This part sits between a model truck's damper and the top of its coil spring; the spring pushes it upward.

Datum: the underside of the damper's flange, with distances downward.
- Flange: 17.4 mm across. On the rear dampers a clip-on spacer 17.8 mm across lies in between. It is open on one side over about 104°, which leaves a gap 14 mm wide at its edge.
- Below the flange the damper is 13.8 mm across, narrowing to 13 mm. The part goes on from that end.
- Spring: 19 mm outside, 16.4 mm inside, closed flat ends. It must stay central and not rub on the damper.
- Spring load: up to 25 N.
- The owner takes it off by hand to change springs.
- Mud and silicone oil.
- Four per truck, 200,000 a year.

The spring is wider than the flange, so it can't bear on the damper directly in a reliable way. The ring makes up the difference: 19 mm outside, like the spring, and 1.5 mm thick. The wire's middle is at 17.7 mm and the flange's edge at 17.4, so 25 N hardly bends it where it is backed. On the rear dampers it also bridges the spacer's gap, where 104/360 of the load falls, or 7.2 N. Over 14 mm that makes 7.2 × 14 / 8 = 12.6 N mm, or 14 MPa in the ring's 2.45 × 1.5 mm section even without the lip. Damp PA6 yields at about 40 MPa, so plain PA6 is enough.

The bore is 14.1 mm. That passes the damper's widest place, 13.8 mm, with 0.15 mm a side, and the ring slips off by hand once the spring is away.

To centre the spring, a lip stands 1.5 mm further down inside it. It measures 16.2 mm at its root and 16 mm at its tip, so the 16.4 mm coil finds its way on and then sits with 0.1 mm a side. The lip's wall is about 1 mm. The shape is open along its axis, and the mould parts at the face against the flange.

The part in CadQuery (millimetres):

```python
"""Upper retainer."""

import cadquery as cq

SPRING_D = 19
UPPER_T = 1.5
UPPER_BORE = 14.1

retainer = (
    cq.Workplane("XZ")
    .polyline([
        (UPPER_BORE / 2, 0),
        (SPRING_D / 2, 0),
        (SPRING_D / 2, UPPER_T),
        (8.1, UPPER_T),
        (8, UPPER_T + 1.5),
        (UPPER_BORE / 2, UPPER_T + 1.5),
    ])
    .close()
    .revolve(360, (0, 0, 0), (0, 1, 0))
)

result = retainer
```
